- Top plate of a quadcopter's front frame: holds the front arm hinges, electronics and nose cover.
- Datum: x from the centreline, y rearward from the rotors' centre, z from the beams' tops.
- M5 threads below: (0, −170), (±60, −170), (±110, −152), (±110, −128), (±97.9, −199.5), (±84, −337). Dowels, 6 mm: (±45, −170).
- Hinge pins, 8 mm: (±105.3, −223.5). Each loads the plate with 1.8 kN, 33° from x.
- On top, M3 screws: (±52.5, −336.5), (±52.5, −245.5), (±41, −387), (±41, −351).
- Leads drop through at y = −232, |x| ≤ 41, and at |x| = 68 to 71, y = −321 to −290.
- Camera screws below, (±18, −396), are driven from above.
- Nose cover: 4.4 mm slots at x = ±30 end at y = −415; M4 side screws at (±146.2, −213.7, 18), turned 8° forward.
- Tank bay: behind y = −160 for |x| < 100; pads on the side beams from y = −108.
- 2,000 yearly.

Everything but the nose's side screws lies in one plane, so this is a flat plate with a tab bent up at each side. It is 4 mm thick, which fits the cover's slots and puts 1,800 / (8 × 4) = 56 MPa on a hinge pin's hole.

The tabs choose the alloy: 5052-H32 bends round a 4 mm inside radius, where 6061-T6 would be apt to crack. Each tab is 22 mm wide and 25 high, turned 8° to lie against the cover, and tapped M4.

The outline is laser cut, with three windows for the leads, rounded at 8 mm for edging strip. Two 8 mm holes let a driver reach the camera's screws. Behind, the plate forks round the tank's bay and stops at y = −118, short of the pads.

The hinge holes are reamed in one jig with the first dowel's hole. The second dowel gets a slot along x, which takes up the scatter between the two.

The part in CadQuery (millimetres):

```python
"""Upper deck."""

import math
import cadquery as cq

MOTOR_SPREAD = 548  # each rotor axis from the centre, in X and in Y
ARM_Z = 282
HEADING = -33  # of the front +X arm, from the X axis
REACH = 548  # hinge to rotor axis, along the tube
FOLD = 100
CLEAR = 5.5  # clearance holes for M5
LEAD_IN = 0.4
BEAM_W = 20
BEAM_H = 60
BAY_X = 100  # inner face of the side beams
BEAM_X = BAY_X + BEAM_W / 2
FRAME_X = BAY_X + BEAM_W
FRONT_BEAM_Y = -170
BEAM_TOP = ARM_Z + BEAM_H / 2
PLATE = 4
PLATE_SCREW_Y = (-152, -128)  # decks on the side beams
CROSS_SCREW_X = (-60, 0, 60)
DOWEL_D = 6
DECK_DOWEL_X = 45
SLOT_L, SLOT_W, SLOT_R = 7, 6.02, 2  # a plate has a hole for one dowel and a slot, along the line of the two, for the other
DECK_NOSE, DECK_X = -415, FRAME_X - 0.5
DECK_EDGE = [(50, DECK_NOSE), (54, -362), (100, -345), (DECK_X, -275), (DECK_X, -118), (BAY_X, -118), (BAY_X, FRONT_BEAM_Y + BEAM_W / 2)]
DECK_RADII, WINDOW_R = [4, 6, 8, 8, 3, 3, 2], 8
UPPER_WINDOW = (-45, 45, -243, -222)
SIDE_WINDOW = (63, 91, -326, -283)
NOSE_POST, ACCESS_D = (84, -337), 8  # a driver reaches the lower deck's screws through the upper one
TAB_W, TAB_H = 22, 25  # the upper deck's tabs for the nose screws
CHEEK_Y = (-13, 40)
PIN_Y, PIN_D = 31, 8
POST_HOLE = 5.1
BUFFER_D, STOP_PAST = 14, 0.5  # a knuckle meets the stop's sleeve so many degrees past its lock, and the pin drops in free of side load
NOSE_WALL = 2.5
NOSE_SIDE, NOSE_TAPER = (153, -183), 8  # a point of the flank, and its angle in plan
NOSE_SCREW_Y, NOSE_SCREW_Z = -214, 330
CAMERA_Y, CAMERA_SCREW_X = -396, 18
POWER_Y = -291
POWER_EARS = (52.5, 45.5)
FLIGHT_Y = -369
FLIGHT_EARS = (41, 18)
UP = cq.Vector(0, 0, 1)


def tan(angle):
    return math.tan(math.radians(angle))


def polar(radius, angle):
    return cq.Vector(radius * math.cos(math.radians(angle)), radius * math.sin(math.radians(angle)), 0)


def flank_x(y):
    return NOSE_SIDE[0] + (y - NOSE_SIDE[1]) * tan(NOSE_TAPER)


def hinge_point(x, y, turned_by=0):
    """A point of the front knuckle in plan, with the arm open or folded so far."""
    pin = cq.Vector(MOTOR_SPREAD, -MOTOR_SPREAD, 0) - polar(REACH, HEADING) + polar(PIN_Y, HEADING + 90)
    spot = pin + polar(x, HEADING + turned_by) + polar(y - PIN_Y, HEADING + turned_by + 90)
    return spot.x, spot.y


POST_Y = CHEEK_Y[1] + BUFFER_D / 2
FRONT_STOP = hinge_point((POST_Y - PIN_Y) * tan(FOLD / 2 + STOP_PAST), POST_Y, turned_by=FOLD + STOP_PAST)


def pair(*points):
    """The points and their mirror images in X."""
    return [(side * x, y) for x, y in points for side in (1, -1)]


def corners(x, y, centre_y=0):
    return [(a, centre_y + b) for a in (x, -x) for b in (y, -y)]


def window(x0, x1, y0, y1):
    return (
        cq.Workplane("XY")
        .box(x1 - x0, y1 - y0, PLATE, centered=(True, True, False))
        .edges("|Z")
        .fillet(WINDOW_R)
        .translate(((x0 + x1) / 2, (y0 + y1) / 2, 0))
    )


DECK_SCREWS = [*pair(*((BEAM_X, y) for y in PLATE_SCREW_Y)), *((x, FRONT_BEAM_Y) for x in CROSS_SCREW_X)]
DECK_DOWELS = pair((DECK_DOWEL_X, FRONT_BEAM_Y))
TAB_BEND = PLATE  # inside radius
TAB_OUT = polar(1, -NOSE_TAPER)
TAB_AT = cq.Vector(flank_x(NOSE_SCREW_Y), NOSE_SCREW_Y, 0) - TAB_OUT * NOSE_WALL


def tab_point(inboard, along_flank):
    """A point in plan, from the outer face of the +X tab."""
    spot = TAB_AT - TAB_OUT * inboard + UP.cross(TAB_OUT) * along_flank
    return spot.x, spot.y


# The +X half of the plate, with an ear that ends where the tab's bend starts
bend = PLATE + TAB_BEND
ear = [tab_point(back, way * TAB_W / 2) for back, way in ((18, -1), (bend, -1), (bend, 1), (18, 1))]
edge = [*DECK_EDGE[:4], *ear, (DECK_X, ear[-1][1] + 16), *DECK_EDGE[4:]]
radii = [*DECK_RADII[:4], 6, 0, 0, 6, 8, *DECK_RADII[4:]]

half = cq.Workplane("XY").polyline([(0, DECK_NOSE), *edge, (0, edge[-1][1])]).close().extrude(PLATE)
for (x, y), r in zip(edge, radii):
    if r:
        half = half.edges(cq.selectors.NearestToPointSelector((x, y, PLATE / 2))).fillet(r)

tab = (
    cq.Workplane(cq.Plane(origin=TAB_AT, xDir=TAB_OUT, normal=TAB_OUT.cross(UP)))
    .moveTo(-bend - 1, 0)
    .lineTo(-bend, 0)
    .tangentArcPoint((0, bend), relative=False)
    .lineTo(0, TAB_H)
    .lineTo(-PLATE, TAB_H)
    .lineTo(-PLATE, bend)
    .tangentArcPoint((-bend, PLATE), relative=False)
    .lineTo(-bend - 1, PLATE)
    .close()
    .extrude(TAB_W / 2, both=True)
)
tab_hole = (
    cq.Workplane(cq.Plane(origin=TAB_AT + UP * (NOSE_SCREW_Z - BEAM_TOP), xDir=UP, normal=TAB_OUT))
    .circle(4 / 2)
    .extrude(PLATE + 1, both=True)
)
half = half.union(tab).cut(tab_hole).cut(window(*SIDE_WINDOW))

dowel_slot = (
    cq.Workplane("XY")
    .box(SLOT_L, SLOT_W, PLATE, centered=(True, True, False))
    .edges("|Z")
    .fillet(SLOT_R)
    .translate((*DECK_DOWELS[1], 0))
)

deck = (
    half.mirror("YZ", union=True)
    .cut(window(*UPPER_WINDOW))
    .cut(dowel_slot)
    .copyWorkplane(cq.Workplane("XY", origin=(0, 0, PLATE)))
    .pushPoints(DECK_SCREWS + pair(NOSE_POST))
    .hole(CLEAR)
    .pushPoints(pair(FRONT_STOP))
    .hole(POST_HOLE)
    .pushPoints(pair(hinge_point(0, PIN_Y)))
    .cskHole(PIN_D, PIN_D + 2 * LEAD_IN, 90)
    .pushPoints(DECK_DOWELS[:1])
    .cskHole(DOWEL_D, DOWEL_D + 2 * LEAD_IN, 90)
    .pushPoints(corners(*POWER_EARS, POWER_Y) + corners(*FLIGHT_EARS, FLIGHT_Y))
    .hole(3)
    .pushPoints(pair((CAMERA_SCREW_X, CAMERA_Y)))
    .hole(ACCESS_D)
)

result = deck
```
